A drone's folding arm ends in this socket, held between two body plates. Origin: centre of the joint face; x out along the arm, z up.

- Plates at z = ±20, each with M3 screws at x = -43 and -61, y = ±15.
- Arm fitting: 32 mm nose on the joint face; 10 mm tongue, 6 mm radius, on a 4 mm cross pin at z = -9. It folds 90° down and stops there.
- Union nut: 38 mm outside, M34 x 1.5 from x = -11.5 to -5.5, mouth at x = -19.
- Ball plunger 4 x 7 mm for the nut: x = -16.5, underneath, 40° aside.
- Latch pawl: 6 mm, along x at z = -9. Its spring ends at x = -38.9. A 4 mm knob at x = -23.4 draws it back 2.5 mm by thumb.
- Cable liner 16 x 6 mm at z = 5.5.
- Foam seal on a 38 mm neck, x = -39 to -36.
- Lift: 64 N at x = 260. Outdoors.
- 480 a year.

Lift gives 64 x 0.312 = 20 N·m at the middle of the screw pattern. The plates are 40 mm apart, so each takes 500 N, or 125 N per screw. Two flanges 8 mm thick hold the M3 threads, which are 7.5 mm deep.

I turn the thread, neck and flanges from 6061 bar, so that they share one axis, then mill the rest. Tumbling takes off the edges that a hand meets, and anodising protects it outdoors.

The fork is 20 mm wide with a 10.2 mm slot, which leaves 4.9 mm lugs beside the tongue. Its floor starts 3.8 mm under the pin, clear of the pawl's bore, and stops the folded arm.

Behind an 11 mm bulkhead the socket is hollow, to give the cables room. The hollow ends at z = -4.5, so 1.5 mm of metal remains over the pawl's bore. A flat underneath makes room for the thumb. The knob's slot keys the pawl and ends its travel.

The part in build123d (millimetres):

```python
"""Root socket."""

from build123d import *

PLATE_GAP = 40
PITCH = {3: 0.5, 4: 0.7}
RUN_OUT = 3  # pitches of core hole under a blind thread
COLLAR_D = 38
COLLAR_X = (-19, 13)
SEAM = 0.4
NOSE_D = 32
THREAD_D = 34
THREAD_X = (-11.5, -5.5)
NECK_GROOVE = (31.8, 2.15)
CATCH = (4, 7)
CATCH_X = -16.5
CATCH_R = 16.9
CATCH_ANGLE = 40
FLANGE, FLANGE_R, FLANGE_X, FLANGE_T = (39, PLATE_GAP), 3, (-43, -61), 8
FLANGE_SCREW_Y, FLANGE_TAP = 15, 7.5
ROOT_END = FLANGE_X[1] - FLANGE_T / 2
ROOT_BORE, ROOT_BORE_X, ROOT_POCKET_D, ROOT_POCKET_Z, BULKHEAD = 33, -41, 28, -4.5, 11
PIN_D = 4
PIN_DROP = 9
PIN_PRESS = 0.02
LUG, FORK, FORK_PLAY, TONGUE, TONGUE_R, TONGUE_PLAY = 5, 20, 0.1, 10, 6, 0.2
CLEVIS_DEPTH, CLEVIS_DROP, CLEVIS_R = 5.5, 1.5, 2.5  # at a right angle the fitting's flat underside lies on the fork's floor
STOP_DROP, STOP_R = 3.8, 1.5  # that floor begins so far under the pin, clear of the pawl's bore
NOTCH_R = 3.8
PAWL_BORE = 6
PAWL_PLAY = 0.1
PAWL_L = 23
PAWL_TRAVEL = 2.5
PAWL_SPRING = {"wire": 0.6, "outer": 5.6, "active_coils": 7, "free_length": 17, "fitted_length": 12}  # 7 to 11 N
PAWL_X = -NOTCH_R - PAWL_PLAY - PAWL_L
SPRING_X = PAWL_X - PAWL_SPRING["fitted_length"]
KNOB = (4, 5)
KNOB_AT = 3.5
KNOB_X, KNOB_FLAT, KNOB_PLAY = PAWL_X + KNOB_AT, (14, 15.5), 0.1  # its slot keys the pawl and ends its travel
LINER_D = 16
LINER_L = 6
LINER_Z = 5.5
LINER_SUNK = 0.2
WIRE_BORE, WIRE_Z = 13, 4.3
DOWN = (Align.CENTER, Align.CENTER, Align.MAX)


def facing(at, way):
    """A place whose z points the given way."""
    return Plane(at, z_dir=way).location


def hole(d, depth):
    Cylinder(d / 2, depth, align=DOWN, mode=Mode.SUBTRACT)


def tapped(d, depth):
    """A blind thread, with the core hole running on under it."""
    hole(d, depth)
    hole(d - PITCH[d], depth + RUN_OUT * PITCH[d])


def turned(profile, axis=Axis.Z, mode=Mode.ADD):
    """Revolves a list of (radius, height)."""
    with BuildSketch(Plane.XZ) as half:
        Polygon(*[(r, h) if axis == Axis.Z else (h, r) for r, h in profile], align=None)
    revolve(half.sketch, axis, mode=mode)


CATCH_PLACE = Pos(CATCH_X, 0, 0) * Rot(180 + CATCH_ANGLE, 0, 0) * Pos(0, 0, CATCH_R)
NECK_GROOVE_X = (THREAD_X[0] - NECK_GROOVE[1], THREAD_X[0])


def groove(d, groove_d, ends):
    """The corners of a groove in a profile."""
    return [(d / 2, ends[0]), (groove_d / 2, ends[0]), (groove_d / 2, ends[1]), (d / 2, ends[1])]


def root_socket_profile(flange_r, grooved=True):
    nose, thread, collar, bore = NOSE_D / 2, THREAD_D / 2, COLLAR_D / 2, ROOT_BORE / 2
    outside = [(nose - 0.5, LUG), (nose, LUG - 0.5), (nose, THREAD_X[1]), (thread, THREAD_X[1] - 1)]
    outside += groove(THREAD_D, NECK_GROOVE[0], NECK_GROOVE_X)[::-1] * grooved + [(thread, COLLAR_X[0] - SEAM), (collar, COLLAR_X[0] - SEAM)]
    for x in FLANGE_X:
        outside += [(collar, x + FLANGE_T / 2), (flange_r, x + FLANGE_T / 2), (flange_r, x - FLANGE_T / 2), (collar, x - FLANGE_T / 2)]
    inside = [(bore + 0.5, ROOT_END), (bore, ROOT_END + 0.5), (bore, ROOT_BORE_X), (0, ROOT_BORE_X), (0, LUG)]
    return outside[:-1], inside


def clevis_relief(width):
    """Seen along the arm: what is cut away on both sides of a knuckle of that width."""
    with BuildSketch() as relief:
        with Locations(*[(side * (width + NOSE_D) / 2, -CLEVIS_DROP - NOSE_D / 2) for side in (1, -1)]):
            RectangleRounded(NOSE_D, NOSE_D, CLEVIS_R)
    return relief.sketch


def knuckle_outline(way, radius):
    """Seen along the pin: all beyond the joint face but the knuckle."""
    with BuildSketch(Plane.XZ) as beyond:
        with Locations((way * radius, 0)):
            Rectangle(2 * radius, 2 * NOSE_D)
        with Locations((0, -PIN_DROP)):
            Circle(radius, mode=Mode.SUBTRACT)
    return beyond.sketch


def wire_way(way, depth):
    """From the joint face: the liner's seat, and the hole behind it."""
    for d, z, length in ((LINER_D, LINER_Z, LINER_L + LINER_SUNK), (WIRE_BORE, WIRE_Z, depth)):
        with Locations(facing((0, 0, z), (way, 0, 0))):
            hole(d, length)


def flange_sketch():
    with BuildSketch(Plane.YZ) as flange:
        RectangleRounded(*FLANGE, FLANGE_R)
    return flange.sketch


def root_pocket_sketch():
    """The socket's hollow, above the pawl."""
    with BuildSketch(Plane.YZ.offset(-BULKHEAD)) as pocket:
        Circle(ROOT_POCKET_D / 2)
        split(bisect_by=Plane((0, ROOT_POCKET_Z, 0), z_dir=(0, 1, 0)))
        fillet(pocket.vertices().group_by(Axis.Y)[0], 6.5)
    return pocket.sketch


def tongue_room_sketch():
    """Sunk in the fork's floor, above the stop."""
    with BuildSketch(Plane.YZ.offset(-TONGUE_R - TONGUE_PLAY)) as room:
        with Locations((0, -PIN_DROP - STOP_DROP)):
            RectangleRounded(TONGUE + 2 * FORK_PLAY, PIN_DROP + STOP_DROP + LINER_Z / 2, STOP_R, align=(Align.CENTER, Align.MIN))
    return room.sketch


def knob_slot_sketch():
    with BuildSketch(Plane.XY.offset(-KNOB_FLAT[1])) as slot:
        with Locations((KNOB_X - PAWL_TRAVEL / 2, 0)):
            SlotOverall(KNOB[0] + PAWL_TRAVEL, KNOB[0] + KNOB_PLAY)
    return slot.sketch


outside, inside = root_socket_profile(PLATE_GAP)
with BuildPart() as socket:
    turned(outside + inside, Axis.X)
    extrude(flange_sketch(), -ROOT_END, both=True, mode=Mode.INTERSECT)
    extrude(root_pocket_sketch(), -ROOT_END, dir=(-1, 0, 0), mode=Mode.SUBTRACT)
    extrude(knuckle_outline(1, LUG), NOSE_D, both=True, mode=Mode.SUBTRACT)
    with BuildSketch(Plane.YZ.offset(-CLEVIS_DEPTH)):  # the fork
        add(clevis_relief(FORK))
        for width, top in ((TONGUE + 2 * FORK_PLAY, LINER_Z / 2), (NOSE_D, -PIN_DROP - LUG)):
            with Locations((0, top)):
                Rectangle(width, NOSE_D, align=(Align.CENTER, Align.MAX))
    extrude(amount=CLEVIS_DEPTH + LUG, mode=Mode.SUBTRACT)
    extrude(tongue_room_sketch(), TONGUE_R, mode=Mode.SUBTRACT)
    wire_way(1, BULKHEAD)
    with Locations(facing((0, FORK / 2, -PIN_DROP), (0, 1, 0))):
        hole(PIN_D - PIN_PRESS, FORK)
    with Locations(facing((0, 0, -PIN_DROP), (1, 0, 0))):
        hole(PAWL_BORE, -SPRING_X)
    with Locations((COLLAR_X[0] - SEAM, 0, -KNOB_FLAT[1])):  # room for the knob and a thumb
        Box(KNOB_FLAT[0], COLLAR_D, COLLAR_D, align=(Align.MAX, Align.CENTER, Align.MAX), mode=Mode.SUBTRACT)
    extrude(knob_slot_sketch(), KNOB_FLAT[1] - PIN_DROP, mode=Mode.SUBTRACT)
    with Locations(CATCH_PLACE * Pos(0, 0, 1)):
        hole(CATCH[0] - PIN_PRESS, CATCH[1] + 1)
    for side in (1, -1):
        with Locations(*[facing((x, y, side * PLATE_GAP / 2), (0, 0, side)) for x in FLANGE_X for y in (-FLANGE_SCREW_Y, FLANGE_SCREW_Y)]):
            tapped(3, FLANGE_TAP)

result = socket.part
```
